In a carburetor's zinc float bowl, this piece carries fuel from a well into a 59 mm air barrel whose axis stands 36 mm away; two are used in each, 600,000 a year. Take as datum the point where the well's axis meets that of a reamed 5.0 mm hole, which rises at 15° toward the barrel and runs in solid wall from about 3 to 7 mm along its length. Fuel stands 4.5 mm below the datum and must not spill at a depression of 50 Pa, an air valve closes 11.5 mm above the datum, and full power takes 33 L/h of petrol through each piece, which should leave near the middle of the barrel.

A plain tube does this job, so I cut it from brass C260 tube, which bears petrol, and grind the outside. It is 26 mm long and starts 2 mm from the datum. Its mouth then lies about 9 mm from the barrel's axis, and the mouth's lower lip is 9.8 mm above the fuel. Lifting petrol that far takes 740 × 9.81 × 0.0098 = 71 Pa, so 50 Pa draws none. The mouth's top edge stays 1.8 mm under the air valve.

The bore is 4 mm: 33 L/h runs at 0.73 m/s, a velocity head of 0.2 kPa. A 3 mm bore would need 0.6 kPa.

The outside is 5.05 mm, a press fit of 0.05 mm. The first millimetre tapers as a lead, and a groove 0.12 mm deep behind it lets the zinc close in and hold the tube.

CAD program (CadQuery, mm):

```python
"""Secondary nozzle. It stands along +Z, with the end that is pressed in first at the origin; the datum lies on its axis at Z = -2."""

import cadquery as cq

NOZZLE_L = 26
SECONDARY_NOZZLE_D = 5
TIGHT = 0.05  # the interference of what is pressed in

outer = SECONDARY_NOZZLE_D + TIGHT
inner = 4
length = NOZZLE_L

r = outer / 2
outside = [(r - 0.15, 0), (r, 1), (r - 0.12, 1), (r - 0.12, 2), (r, 2), (r, length)]

result = (
    cq.Workplane("XZ")
    .polyline([(inner / 2, 0), *outside, (inner / 2, length)])
    .close()
    .revolve(360, (0, 0), (0, 1))
)
```
